In a mower's deck lift an actuator pushes a level bar fore and aft. Two of these parts, one on each side of the bar, hold the pin at the end of the actuator's rod. Datum: the pin's axis.

- Pin: 10 mm. Rod: 24 mm thick, between the two parts.
- Bar: 25 mm square tube with a 2 mm wall. Its axis runs 78 mm below the pin.
- The rod comes from behind. When it is drawn in, the actuator's 44 mm wide tube ends 28 mm behind the pin.
- The actuator can push or pull 3.5 kN if the deck jams; the two parts share it.
- Outdoors, with vibration.
- 800 a year.

The part is a short lever: 1,750 N acts 65.5 mm above the bar's top face, which gives 115 N m at the root. A 4 mm S235 plate on edge takes that well if it is long enough there. It is 45 mm long at that level, so the modulus is 4 × 45² / 6 = 1,350 mm³ and the stress 85 MPa.

Towards the pin the moment falls, so the plate narrows to 25.5 mm at the pin's axis. It grows forwards only, away from the actuator's tube. The foot laps the bar's side by 10 mm for the weld.

The pin's hole is 10.2 mm, with 7 mm of steel above it; the pin presses on it with 1,750 / (10 × 4) = 44 MPa. The outline is laser-cut. The holes of a pair are drilled together once both are welded on, so the pin runs straight.

The model, in CadQuery:

```python
"""Bar lug."""

import cadquery as cq

RAIL_Z = 420
CRANK_UP = (50, 82)
BAR_Z = RAIL_Z + CRANK_UP[1]
LUG_T = 4
PIN_HOLE = 10.2
ACTUATOR_Z = 580

low = BAR_Z - ACTUATOR_Z + 2
lug = (
    cq.Workplane("XY")
    .polyline([(-12, low), (36, low), (9, 12), (-13, 12)])
    .close()
    .extrude(LUG_T / 2, both=True)
    .edges("|Z").edges("<Y").fillet(2)
    .edges("|Z").edges(">Y").fillet(10)
    .faces(">Z").workplane(origin=(0, 0, 0))
    .hole(PIN_HOLE)
)

result = lug
```
